Three of these hold up a lid over a robot's elbow motor. A cable conduit is fixed to the lid and tugs at it as the arm swings.

- Below: aluminium arm with an M4 thread, 7.2 deep, at 37.5 mm from the elbow axis
- Above: the lid's underside, 140 above the arm; the lid is 8 thick and held by countersunk M3 × 12 screws
- Room: a drive reaches radius 33 from the elbow axis, and the cover's inside narrows to radius 42
- Pull on the lid: 60 N sideways, shared by three
- It must be fitted and tightened from outside, with a spanner
- Dry indoor air
- 600 a year

Between drive and cover there are 9 mm. A 7 mm hexagon is 8.1 across its corners and clears both sides by almost 0.5 at any angle. An 8 mm one measures 9.2 and could touch. The hexagon also gives the spanner its grip along the whole length.

So I turn the column from 7 mm hexagon bar in free-cutting steel, thread both ends, and zinc plate it. The hexagon is 140 mm long, and the whole column 146 with its stud.

The lower end is an M4 stud, 6 long, with a 1.2 mm relief so that the foot seats flat. Each column takes 20 N, or 2.8 N m at its foot if the lid gives no help. With 1.5 kN in the stud, the 7 mm foot would tip over its edge only at 1.5 × 3.5 = 5.2 N m. The hexagon itself sees about 80 MPa.

The top has an M3 thread 8.2 deep, of which the lid screw uses 4.

CAD program (FreeCAD, mm):

```python
"""Lid column."""

import math
import FreeCAD as App
import Part
from FreeCAD import Vector

PITCH = {3: 0.5, 4: 0.7, 5: 0.8, 6: 1, 8: 1.25}
RUN_OUT = 3  # pitches of drilled hole under a blind thread
RELIEF = 1.2  # width of the groove behind a turned thread
EDGE = 0.3
M3_THREAD = 8.2
PLATE_TOP = 246
COVER_TOP = 394
LID_T = 8
LID_COLUMN_AF = 7


def blind(d, depth, z):
    return Part.makeCylinder(d / 2, depth, Vector(0, 0, z - depth))


def tapped(size, depth, z):
    return blind(size, depth, z).fuse(blind(size - PITCH[size], depth + RUN_OUT * PITCH[size], z))


def relief_d(size):
    return size - 1.4 * PITCH[size]


def make_pillar(across, height, size, stud, top, depth):
    """A hexagon pillar with a stud underneath and a thread in its top."""
    radius = across / 2 / math.cos(math.pi / 6)
    corners = [Vector(radius * math.cos(k * math.pi / 3), radius * math.sin(k * math.pi / 3), 0) for k in range(6)]
    hexagon = Part.Face(Part.makePolygon(corners + corners[:1]))
    pillar = hexagon.extrude(Vector(0, 0, height))
    pillar = pillar.multiFuse([
        Part.makeCone(size / 2 - EDGE, size / 2, EDGE, Vector(0, 0, -stud)),
        Part.makeCylinder(size / 2, stud - EDGE - RELIEF, Vector(0, 0, EDGE - stud)),
        Part.makeCylinder(relief_d(size) / 2, RELIEF, Vector(0, 0, -RELIEF)),
    ])
    return pillar.cut(tapped(top, depth, height)).removeSplitter()


LID_COLUMN = (LID_COLUMN_AF, COVER_TOP - LID_T - PLATE_TOP, 4, 6, 3, M3_THREAD)

result = make_pillar(*LID_COLUMN)
Part.show(result)
```
